This is the body of a robotic mower's drive wheel, which carries three soft spiked tyres and a cover disc. Measure along the axle from the shaft's shoulder, outboard positive. The shaft is 11.95 mm across with two flats 9 mm apart, 9.9 mm long, then an M8 stud for a nut and 16 mm washer. The tyres are TPU rings, each 18.7 mm wide with a 132.4 mm bore and six keyways 3.8 mm wide and 2.5 mm deep; together they span -32 to +24.1. The cover's lip holds the last tyre at +22.1; inboard of the lip the cover enters the drum, 123 mm across at +14 and widening to 133 mm at +22.1. The cover seats at +7.5 on three 2.9 mm screws at 42 mm radius, at 30, 150 and 270 degrees; a stub on its back also ends at +7.5 and must touch nothing. A bearing housing enters from inboard: 30 mm across up to -2, 60 mm up to -12 and 92 mm up to -25. The wheel carries 25 N and up to 4 Nm, outdoors in wet grass. Yearly need: 40,000.

The bearing housing fills the wheel's middle from inboard, so the wheel is a drum with its web set outboard, at +2.5 to +6.5 mm. Drum wall and web are both 4 mm thick, but the drum's last 6 mm outboard thin to 0.5 mm at the end, to clear the cover. It is moulded in PA6-GF30 because the hub must take the drive on its flats: 4 Nm on flats 7.9 mm wide and 9.9 mm long gives about 40 MPa at their edges.

The drum is 135 mm across, so each tyre stretches by 2 percent and grips. Six tapered keys, about 1.2 mm high, carry the torque. A flange 3.1 mm high stops the tyres inboard; the outboard end is plain, so they can be pushed on.

Six ribs brace web and drum. They slope away towards the hub to clear the housing, and stand 15 degrees out of line with the keys, so no thick lump forms where both meet the drum. Three pads lift the cover 1 mm off the web, which leaves its stub in the air.

The model, in CadQuery:

```python
"""Wheel. Drum, web and hub; the tyres (TREAD) are stretched over the drum and its keys, between its flange and the lip of the cover (FACE).

z runs outboard along the axle from the flange's outboard side; the shaft's shoulder is at z = 32.
"""

import math
import cadquery as cq

DRAFT = 0.6
THIN_COVE = 1
RIB_COVE = 0.8
SHAFT_FLATS = 9
SEAL_TRACK = 11.95
HUB_Y = 161
HUB_LONG = 10
WHEEL_Y = 129
TREAD_WIDE, DRUM_R, DRUM_KEYS, DRUM_FLANGE = 18.7, 67.5, 6, (3.5, 2)
WHEEL_WALL = 4
WEB_COVE = 1.6
TREAD_REBATE = (69, 2)
WHEEL_WIDE = 3 * TREAD_WIDE
WEB_Z = 34.5
FACE_Z = 45
FACE_SCREW_R = 42
FACE_PAD = 1
SMALL = (2.3, 6.2, 3.3)


def slope(degrees):
    return math.tan(math.radians(degrees))


def polar(r, degrees):
    return r * math.cos(math.radians(degrees)), r * math.sin(math.radians(degrees))


def outline(plane, points):
    """The closed wire through corners (x, y) or (x, y, radius); the first corner is sharp."""
    pts = [cq.Vector(p[0], p[1]) for p in points]
    wire = cq.Workplane(plane).moveTo(pts[0].x, pts[0].y)
    for a, b, c, given in zip(pts, pts[1:], pts[2:] + pts[:1], points[1:]):
        if len(given) > 2:
            r, u, v = given[2], (b - a).normalized(), (c - b).normalized()
            bend = math.acos(u.dot(v))
            back = r * math.tan(bend / 2)
            start, stop = b - u * back, b + v * back
            middle = b + (v - u).normalized() * (r / math.cos(bend / 2) - r)
            wire = wire.lineTo(start.x, start.y).threePointArc((middle.x, middle.y), (stop.x, stop.y))
        else:
            wire = wire.lineTo(b.x, b.y)
    return wire.close()


FACE_LIP_Z, FACE_SEAT = WHEEL_WIDE - TREAD_REBATE[1], WEB_Z + WHEEL_WALL + FACE_PAD
FACE_SCREWS = [polar(FACE_SCREW_R, a) for a in (30, 150, 270)]


def flatted(d, flats, z0, z1):
    flat = cq.Workplane("XY", origin=(0, 0, z0)).rect(2 * d, flats).extrude(z1 - z0)
    return cq.Workplane("XY", origin=(0, 0, z0)).circle(d / 2).extrude(z1 - z0).intersect(flat)


hub, inside, (wide, thick), end = HUB_Y - WHEEL_Y, DRUM_R - WHEEL_WALL, DRUM_FLANGE, FACE_LIP_Z - 0.5
# the ribs stand out of line with the keys, so that no lump forms where both meet the drum
turn = cq.Location((0, 0, 0), (0, 0, 1), 15)

# (radius, z) corners, or (radius, z, fillet)
section = [
    (inside + 0.4, -thick),
    (DRUM_R + wide, -thick),
    (DRUM_R + wide - 0.03, 0),
    (DRUM_R + 0.35, 0, THIN_COVE),
    (DRUM_R - 0.2, end - 1.5),
    (DRUM_R - 0.6, end),
    (DRUM_R - 1.1, end),
    (inside - 0.35, FACE_Z + 2.5),
    (inside - 0.5, WEB_Z + WHEEL_WALL, WEB_COVE),
    (9, WEB_Z + WHEEL_WALL, 1),
    (8.9, hub + HUB_LONG),
    (0, hub + HUB_LONG),
    (0, hub),
    (8.9, hub),
    (9, WEB_Z, 1),
    (inside - 0.1, WEB_Z, WEB_COVE),
]
wheel = outline(cq.Plane(turn * cq.Plane.named("XZ").location), section).revolve(360, (0, 0, 0), (0, 1, 0))

key = (
    cq.Workplane("XY")
    .moveTo(DRUM_R + 0.3, 0)
    .rect(2.6, 4.6)
    .workplane(offset=end - 3)
    .moveTo(DRUM_R + 0.05, 0)
    .rect(1.9, 3.4)
    .loft(ruled=True)
    .val()
)

# the rib is 1.8 thick at its free edge, and widens toward the web
rib_high = WEB_Z + 2 - 5
rib_grow = 2 * rib_high * slope(DRAFT)
rib = (
    cq.Workplane("XY", origin=(35, 0, WEB_Z + 2))
    .rect(70 + rib_grow, 1.8 + rib_grow)
    .workplane(offset=-rib_high)
    .rect(70, 1.8)
    .loft(ruled=True)
)
web_rib = (
    cq.Workplane("XZ", origin=(0, -3, 0))
    .polyline([(8, hub + 1), (17, hub + 1), (inside + 1, 8), (inside + 1, WEB_Z + 1), (8, WEB_Z + 1)])
    .close()
    .extrude(-6)
    .intersect(rib)
    .solids()
    .val()
)

places = [cq.Location((0, 0, 0), (0, 0, 1), i * 360 / DRUM_KEYS) for i in range(DRUM_KEYS)]
keys = [key.moved(place) for place in places]
web_ribs = [web_rib.moved(place * turn) for place in places]
wheel = cq.Workplane(obj=wheel.val().fuse(*keys, *web_ribs).clean())

# the long edges where the ribs meet the web
wheel = (
    wheel.edges()
    .filter(lambda e: abs(e.Center().z - WEB_Z) < 0.01 and e.Length() > DRUM_R / 2 and e.geomType() != "CIRCLE")
    .fillet(RIB_COVE)
)

peg_high = FACE_SEAT - (WEB_Z + 1)
pegs = (
    cq.Workplane("XY", origin=(0, 0, WEB_Z + 1))
    .pushPoints(FACE_SCREWS)
    .circle((SMALL[1] + 1) / 2 + peg_high * slope(DRAFT))
    .extrude(peg_high, taper=DRAFT)
)
screw_holes = cq.Workplane("XY").pushPoints(FACE_SCREWS).circle(SMALL[2] / 2).extrude(end)

result = (
    wheel.union(pegs)
    .cut(flatted(SEAL_TRACK + 0.1, SHAFT_FLATS + 0.1, hub, hub + HUB_LONG))
    .cut(screw_holes)
)
```
